So that a spool of solder wire doesn't run on when the feeder stops, a spring presses a washer against it. We need the stop that this spring pushes against.

It sits on the spool's aluminium spindle, which is 11.9 mm in diameter. The spring is 16 mm across, of 1.2 mm wire, and pushes along the spindle with about 8 N. The fitter slides the stop along to set the drag, then locks it from the side with a hex key. It comes off whenever the spool is changed, so it should go back on easily. Between the spring and a safety clip there are 13.5 mm along the spindle. Make 60 a year.

Drag has to be set steplessly, which rules out a groove or a cross pin. A plain ring with one M4 set screw does it, and the screw holds far more than 8 N. The screw has a nylon tip: a bare steel point raises burrs on the aluminium spindle, and the ring would catch on them when the spool is changed. Pressed on with 100 N, at a friction of 0.15 under the tip and on the far side of the bore, it still holds 30 N.

The bore is 12 mm, so the ring slides on the 11.9 mm spindle with 0.1 mm of play. The outside is 21 mm: its face carries the spring's whole 16 mm, and the wall of 4.5 mm gives the M4 thread more than one diameter. A length of 12 mm keeps the ring from tilting under the screw, is easy to grip, and leaves 1.5 mm before the clip. The thread sits at half length. All round edges have 0.6 mm chamfers, which help it onto the spindle.

It is turned from stainless 303 bar, so the often-used thread lasts better than one in aluminium. The thread is made in a jig.

The part in FreeCAD (millimetres):

```python
"""Retainer. Sets the drag spring's force."""

import FreeCAD as App
import Part
from FreeCAD import Vector

SPINDLE_D = 12
RETAINER_D = 21
RETAINER_L = 12

ring = Part.makeCylinder(RETAINER_D / 2, RETAINER_L)
ring = ring.cut(Part.makeCylinder(SPINDLE_D / 2, RETAINER_L))
ring = ring.makeChamfer(0.6, [e for e in ring.Edges if isinstance(e.Curve, Part.Circle)])
tapped = Part.makeCylinder(4 / 2, RETAINER_D / 2, Vector(0, RETAINER_D / 2, RETAINER_L / 2), Vector(0, -1, 0))
ring = ring.cut(tapped)  # for a set screw with a nylon tip, which spares the spindle

result = ring
Part.show(result)
```
